A toothed belt drives a carriage through this piece, which presses on the belt's smooth back while a separate toothed plate, 30 mm long, holds its teeth. Heights count from the middle of the 15 mm wide belt: the carriage's underside is 17 mm up, with two M3 screws 22 mm apart coming down 3 mm behind the belt's back; the toothed plate's two M3 screws are 10 mm apart and 11 mm up; the channel's floor is 10 mm down and its wall 6.6 mm behind the belt. On one of the two axes that use this piece, a guide block screwed to the same carriage stands 6.13 mm behind the belt, from 7 mm up to the carriage. The belt is 1.2 mm thick without its teeth and pulls with 85 N in use and 195 N at most. Each dispensing robot has two, so 800 are made a year.

The space between the belt and the channel's wall is 6.6 mm, but only 6.13 mm at the guide block, so the body is 5.7 mm thick. It is 30 mm long like the toothed plate, and 25.5 mm high, which leaves 1.5 mm above the channel's floor. Milled 6061 holds the M3 threads directly. At the guide block, 6 mm would leave only 0.13 mm, and an M3 screw can shift by 0.2 mm in the carriage's 3.4 mm holes, so a 6 mm piece could foul the block when the carriage goes on. With 5.7 mm the gap is 0.43 mm. The threads in its top lie 3 mm behind the belt's back, under the carriage's holes, and keep 1.2 mm of metal behind them.

The clamping screws can't pass through the belt, so they sit above its edge. Tightened there alone, the toothed plate would tilt. A heel along the top, on the far side of the screws, keeps it square. The heel stands 1.0 mm proud and the belt is 1.2 mm thick, so the belt is squeezed by a sixth when the plate closes on the heel.

Two M3 threads in the top face, 7 mm deep, hold the piece to the carriage. At 195 N the belt pulls 17 mm below that face: 3.3 N m, or about 150 N on one screw over the 22 mm pitch.

CAD program (CadQuery, mm):

```python
"""Belt clamp. y = 0 lies on the back of the belt, and z = 0 is the clamp's underside, 8.5 below the belt's middle; the heel keeps the toothed plate square."""

import cadquery as cq

PITCH = {3: 0.5, 4: 0.7, 5: 0.8, 6: 1, 8: 1.25, 12: 1}  # M12 x 1 is a fine thread
CORE = {3: 2.5, 4: 3.3, 5: 4.2, 6: 5, 8: 6.8, 12: 11}
BLOCK_TOP = 35
BELT_T = 1.2
CLAMP_L = 30
CLAMP_T = 5.7  # clears the guide block by 0.43
CLAMP_FOOT = 9.5
CLAMP_SCREW_Z = 29
CLAMP_SCREWS = 10
CLAMP_FIXING = 22
CLAMP_FIXING_Y = 3  # under the carriage's holes, not in the middle of the body
CLAMP_HEEL = 3
CLAMP_GAP = BELT_T - 0.2  # the belt's back is squeezed by a sixth


def tap(spots, m, depth, through=False):
    """Tapped holes; a blind one is drilled three pitches deeper."""
    if through:
        return spots.hole(m, depth)
    return spots.cboreHole(CORE[m], m, depth, depth + 3 * PITCH[m])


top = BLOCK_TOP - CLAMP_FOOT
clamp = (
    cq.Workplane("YZ")
    .polyline(
        [
            (0, 0),
            (CLAMP_T, 0),
            (CLAMP_T, top),
            (-CLAMP_GAP, top),
            (-CLAMP_GAP, top - CLAMP_HEEL),
            (0, top - CLAMP_HEEL),
        ]
    )
    .close()
    .extrude(CLAMP_L / 2, both=True)
)

screws = clamp.copyWorkplane(
    cq.Workplane("XZ", origin=(0, 0, CLAMP_SCREW_Z - CLAMP_FOOT))
).rarray(CLAMP_SCREWS, 1, 2, 1)
clamp = tap(screws, 3, CLAMP_T, through=True)

fixings = clamp.copyWorkplane(
    cq.Workplane("XY", origin=(0, CLAMP_FIXING_Y, top))
).rarray(CLAMP_FIXING, 1, 2, 1)
clamp = tap(fixings, 3, 7)

result = clamp
```
